The rear of a clean-room aiming head is held down by this part, which must swivel a few degrees at its foot but never turn. Measured up from the swivel centre, its foot is captured in a spherical seat of 15.88 mm diameter, half in the base and half in a bronze retainer with an 11.5 mm opening; a slot 3.97 mm wide and 6 mm deep in the base takes a 3 x 20 mm cross pin. A 10 mm guide bush slides along it between 12.6 and 38.1 mm, and an M10 nut, 24 mm long, works between 47 and 83 mm. A hollow knob above the nut reaches 115 mm at the highest setting, and a 5 mm hexagon key must still reach the part through it. The pull is 0.9 kN, 1.35 kN at overload; annual need is 60.

A ball foot gives the swivel, and a pin across it stops rotation. I turn stud and ball in one piece from 17-4PH, used as bought in condition H1150, and passivate it.

The ball is 15.83 mm, 0.05 mm under its seat. The pin hole lies 3 mm below the centre, so the pin sits in the base's slot, and it is 0.02 mm tight.

The first 42 mm are plain at 9.96 mm, so the bush never runs on thread, even at 38.1 mm. From there M10 runs to the end at 115 mm, level with the knob's top at the highest setting. The 5 mm socket is broached 5 mm deep, over a pilot hole, 6.5 mm deep from the end, that takes the chips.

Strength is no issue: 1.35 kN on a thread core of 52 mm² is 26 MPa.

The part in FreeCAD (millimetres):

```python
"""Rear stud. z = 0 is the centre of the ball foot."""

import math

import FreeCAD as App
import Part
from FreeCAD import Vector

M10 = 10
THREAD_CHAMFER = 1
PIN_TIGHT = 0.02
STUD_L, STUD_PLAIN, STUD_KEY, STUD_SOCKET = 115, 42, 5, 5
SOCKET_PILOT, PILOT_DEPTH = 5.1, 6.5  # chip room under the socket
BALL_D = 15.83
BALL_FLAT = 7
FOOT_PIN_D = 3
FOOT_PIN_Z = -3
FIT = 0.04

thread = Part.makeCylinder(M10 / 2, STUD_L - STUD_PLAIN, Vector(0, 0, STUD_PLAIN))
top_edges = [e for e in thread.Edges if abs(e.CenterOfMass.z - STUD_L) < 1e-6]
thread = thread.makeChamfer(THREAD_CHAMFER, top_edges)
plain = Part.makeCylinder((M10 - FIT) / 2, STUD_PLAIN)

ball = Part.makeSphere(BALL_D / 2)
below_flat = Part.makeBox(
    2 * BALL_D, 2 * BALL_D, BALL_D, Vector(-BALL_D, -BALL_D, -BALL_FLAT - BALL_D)
)
ball = ball.cut(below_flat)

stud = thread.multiFuse([plain, ball]).removeSplitter()

key_radius = STUD_KEY / 2 / math.cos(math.pi / 6)
corners = [
    Vector(
        key_radius * math.cos(i * math.pi / 3),
        key_radius * math.sin(i * math.pi / 3),
        STUD_L,
    )
    for i in range(6)
]
hexagon = Part.Face(Part.makePolygon(corners + corners[:1]))
socket = hexagon.extrude(Vector(0, 0, -STUD_SOCKET))
stud = stud.cut(socket)

pilot = Part.makeCylinder(
    SOCKET_PILOT / 2, PILOT_DEPTH, Vector(0, 0, STUD_L - PILOT_DEPTH)
)
stud = stud.cut(pilot)

foot_pin = Part.makeCylinder(
    (FOOT_PIN_D - PIN_TIGHT) / 2,
    2 * BALL_D,
    Vector(0, -BALL_D, FOOT_PIN_Z),
    Vector(0, 1, 0),
)
stud = stud.cut(foot_pin)

result = stud.removeSplitter()
Part.show(result)
```
